Two level cross rails between a drone's legs carry a short beam, and the cargo hook hangs from that beam. Design the joint between rail and beam.

- Rail: carbon tube, 25 mm outside and 21 inside. It runs through unbroken; the joint sits at its middle.
- Beam: the same size of tube, square to the rail, with both axes at one height. Its end can be cut to suit.
- Neither tube should be drilled here, where the rail bends most.
- Load: half of the hook's 590 N, so 295 N downward, with up to 23 N m that tries to twist the joint round the rail.
- The joint is made once, in a jig that sets its angle.
- Outdoors. Quantity: 80 a year.

With no holes allowed in the tubes, the joint is bonded, and the shape has to give the glue area. I mill a tee from 6061: a ring 36 mm long round the rail, and a socket 35 mm deep for the beam. Both bores are 25.1 mm, which leaves 0.05 mm all round for epoxy, and their open mouths are chamfered so that a tube doesn't scrape the glue off.

The twist is the load to check. Between its chamfers the ring's bond is 34.4 mm long, and 23 N m on its 25 mm diameter gives 23,000 / (2,700 x 12.5) = 0.68 MPa. The same 23 N m bends the beam in its socket, where the bond is 34.2 mm long. If shear along the tube carries all of it, the peak is 23,000 / (3.14 x 12.5 x 12.5 x 34.2) = 1.4 MPa. Both are low for epoxy.

The ring is 34 mm across and leaves 4.45 mm of wall; the round socket is 32 mm and leaves 3.45 mm. The beam stops on a floor 17 mm from the rail's axis, so metal stays between the two bores and the rail remains whole. The tee is anodised before it is bonded, because carbon corrodes bare aluminium in the wet.

The part in build123d (millimetres):

```python
"""Beam tee. The origin is on the rail's axis, at the joint's middle; the rail lies along Y and the beam along Z, so X is vertical in use."""

import math
from collections import namedtuple
from functools import cache
from build123d import *

PITCH = {3: 0.5, 4: 0.7, 5: 0.8, 6: 1, 8: 1.25}


def sin(a):
    return math.sin(math.radians(a))


def cos(a):
    return math.cos(math.radians(a))


BOND = 0.1
LEAD_IN = 0.8
RAIL_D = 25
Tee = namedtuple("Tee", "through width length socket boss shoulder tip lean")  # a ring along Y, and a socket that leans from Z toward Y
BEAM_TEE = Tee(RAIL_D, 34, 36, RAIL_D, 32, 17, 52, 0)


def rod(a, b, d):
    a, b = Vector(a), Vector(b)
    return Solid.make_cylinder(d / 2, (b - a).length, Plane(a, z_dir=b - a))


def drills(holes):
    """What the holes take away; a blind thread goes on at its core size."""
    cuts = []
    for h in holes:
        at, way = Vector(h.at), Vector(h.along)
        blind = 0 < h.thread < h.depth
        cuts.append(rod(at - way * 0.4, at + way * (h.thread if blind else h.depth + 0.4), h.d))
        if blind:
            cuts.append(rod(at, at + way * h.depth, h.d - PITCH[h.d]))
    return cuts


def turned(outside, inside=None, axis=Axis.Z):
    """A round piece from two lists of (place along the axis, diameter)."""
    inside = inside or [(outside[0][0], 0), (outside[-1][0], 0)]
    points = [(s, d / 2) for s, d in outside + inside[::-1]]
    with BuildPart(mode=Mode.PRIVATE) as p:
        with BuildSketch(Plane.XY if axis == Axis.X else Plane.ZX):
            Polygon(*points, align=None)
        revolve(axis=axis)
    return p.part


def tube_seat(d, start, end, lead_ins, axis=Axis.Z):
    """What a tube's seat takes away; lead_ins: whether its start and its end are chamfered."""
    first, last = ([(s, d + BOND + 2 * LEAD_IN)] * led + [(s + way * LEAD_IN * led, d + BOND)] for s, way, led in zip((start, end), (1, -1), lead_ins))
    return turned(first + last[::-1], axis=axis)


def tee(t, holes=()):
    way, middle = Vector(0, sin(t.lean), cos(t.lean)), t.shoulder * sin(t.lean)
    with BuildPart(mode=Mode.PRIVATE) as p:
        with BuildSketch(Plane.XZ.offset(-middle)):
            Circle(t.width / 2)
            Rectangle(t.width, t.tip, align=(Align.CENTER, Align.MIN))
        extrude(amount=t.length / 2, both=True)
        split(bisect_by=Plane(way * t.shoulder, z_dir=way), keep=Keep.BOTTOM)
        add(rod(way * t.shoulder, way * t.tip, t.boss))
        add(Rot(-90, 0, 0) * tube_seat(t.through, middle - t.length / 2, middle + t.length / 2, (True, True)), mode=Mode.SUBTRACT)
        add([Rot(-t.lean, 0, 0) * tube_seat(t.socket, t.shoulder, t.tip, (False, True)), *drills(holes)], mode=Mode.SUBTRACT)
    return p.part


@cache
def make_beam_tee():
    return tee(BEAM_TEE)


result = make_beam_tee()
```
